A household robot's control panel needs one part that passes finger pressure to six switches on a circuit board. Measure from the start switch's centre and the board's top. Three round keys lie at (−11, 25), (−11, 39) and (−11, 53), under 6.6 mm holes. Two flat keys lie at (−42, 8) and (−43, 74), under holes of 13.6 × 5.6. The panel is 1.5 thick, and its domed surface is 10 to 12 mm above the board, and the switch tops are at 2.1. Over the sixth switch a separate start button ends 5.0 above the board and travels 0.5. A display 47 mm square, with corners rounded to 5, and 6 high stands at (−45, 43) and must stay clear. Dust and skin grease are normal; 80,000 a year are needed.

Six separate keys would each need a guide and a return spring. One silicone mat does all three jobs, and is pressed in a single mould. The mat is 1 mm thick, so it bends under a finger. Eight feet, 3 mm across, stand on the board and hold its underside 2.25 above it. That leaves 0.15 over the switches, so none is pressed at rest. Only the start button's pillar would hold a loose mat down: when the robot is turned over for cleaning, the rest would drop against the panel, and the keys would slide out by 5 to 7 mm. So a dab of neutral-cure silicone adhesive under each foot bonds the mat to the board; it gives off no acid that would attack the copper. The feet are pressed down through it onto the board, to keep the 0.15, and it cures for a day with the board lying flat before the board goes under the panel. While the feet are pressed down, a jig pinned in the board's screw holes holds the keys where the panel's holes will be, as they have only 0.3 to spare there.

The five keys rise from the mat to 0.2 above the domed panel, where a finger can feel them. At their base they are 0.3 smaller than their holes all round, and they taper by 0.6° to leave the mould. Under the start button an 8 mm pillar fills the height from 3.25 to 5.0, so the button rests on it without rattling. The outline runs round three sides of the display, 0.3 to 2 mm clear of it.

CAD program (build123d, mm):

```python
"""Keypad. A silicone mat on feet, whose keys lie over the board's switches.

The origin lies on the floor between the robot's wheels: the start switch's centre is at (128, 42), the board's top at z = 74.1.
"""

from build123d import *

DRAFT = 0.6
CROWN_Z, CROWN_R, ABOVE = 87.5, 3500, 92
SCREEN_AT = (83, 85)
SCREEN = 45
START_AT = (128, 42)
COLLAR_Z = 80.3
ARROW_KEYS, SOFT_KEYS = [(117, 67 + 14 * k) for k in range(3)], [(86, 50), (85, 116)]
DISPLAY_BOARD_Z = 72.5
PCB_T = 1.6
TACT_H = 2.1
KEYPAD_Z, KEYPAD_FEET = DISPLAY_BOARD_Z + PCB_T + TACT_H + 0.15, [(78.5, 57), (97, 57), (112, 57), (121, 74), (121, 88), (78.5, 113), (96, 114), (133.5, 37.5)]


def rect(x0, x1, y0, y1, radius=0):
    with BuildSketch() as sketch:
        with Locations(((x0 + x1) / 2, (y0 + y1) / 2)):
            Rectangle(abs(x1 - x0), abs(y1 - y0))
        if radius:
            fillet(sketch.vertices(), radius)
    return sketch.sketch


def around(spots, width, height, radius=0):
    return [rect(x - width / 2, x + width / 2, y - height / 2, y + height / 2, radius) for x, y in spots]


def discs(spots, diameter):
    with BuildSketch() as sketch:
        with Locations(*spots):
            Circle(diameter / 2)
    return sketch.sketch


def outline(*corners):
    """A closed outline. A corner is (x, y) or (x, y, fillet); ("arc", r) between two corners bends that side, to the left if r is positive."""
    with BuildSketch() as sketch:
        with BuildLine():
            last, bend = corners[0], None
            for corner in (*corners[1:], corners[0]):
                if corner[0] == "arc":
                    bend = corner[1]
                    continue
                RadiusArc(last[:2], corner[:2], -bend) if bend else Line(last[:2], corner[:2])
                last, bend = corner, None
        make_face()
        for x, y, radius in (c for c in corners if len(c) == 3):
            fillet(sketch.vertices().sort_by_distance((x, y, 0))[0], radius)
    face = sketch.face()
    return face if face.normal_at().Z > 0 else -face


def prisms(sketches, start, end, taper=DRAFT, on=Plane.XY):
    """Each face of the sketches, true to size at start, and narrowing by the taper on its way to end."""
    solids, way = [], on.z_dir * (1 if end > start else -1)
    for face in (f for s in (sketches if isinstance(sketches, list) else [sketches]) for f in s.faces()):
        solid = Solid.extrude(face.moved(on.offset(start).location), way * abs(end - start))
        if taper:
            walls = [f for f in solid.faces() if abs(f.normal_at().dot(way)) < 0.5]
            solid = solid.draft(walls, Plane(on.offset(start).origin, z_dir=way), taper)
        solids.append(solid)
    return solids


def pad(sketches, root, tip, taper=DRAFT, on=Plane.XY):
    add(prisms(sketches, root, tip, taper, on))


def dome(drop, top=CROWN_Z, radius=CROWN_R, y=0):
    """All that lies under the crown, lowered by drop."""
    return Solid.make_sphere(radius - drop).moved(Pos(0, y, top - radius) * Rot(0, 90, 0))


def key_plan(grow=0):
    return [discs(ARROW_KEYS, 6 + 2 * grow), *around(SOFT_KEYS, 13 + 2 * grow, 5 + 2 * grow, 2 + grow)]


x, y = SCREEN_AT[0] + SCREEN / 2 + 2.5, SCREEN / 2 + 2
with BuildPart() as keypad:
    with BuildSketch(Plane.XY.offset(KEYPAD_Z)):
        add(outline((76, 44, 2), (116, 44, 2), (122, 35, 2), (136, 35, 2), (136, 48, 2), (124, 58, 2), (124, 92, 2), (96, 119.5, 2), (76, 119.5, 2),
                    (76, SCREEN_AT[1] + y + 1, 1), (x - 6, SCREEN_AT[1] + y + 1, 1), (x, SCREEN_AT[1] + y - 5, 1), (x, SCREEN_AT[1] - y, 1), (76, SCREEN_AT[1] - y, 1)) + discs(ARROW_KEYS, 9))
    extrude(amount=1)
    add([key & dome(-0.2) for key in prisms(key_plan(), KEYPAD_Z + 1, ABOVE)])
    pad(discs([START_AT], 8), KEYPAD_Z + 1, COLLAR_Z - 1.2)
    # The feet are bonded to the board with neutral-cure silicone adhesive, which isn't drawn.
    pad(discs(KEYPAD_FEET, 3), KEYPAD_Z, DISPLAY_BOARD_Z + PCB_T, 2)

result = keypad.part
```
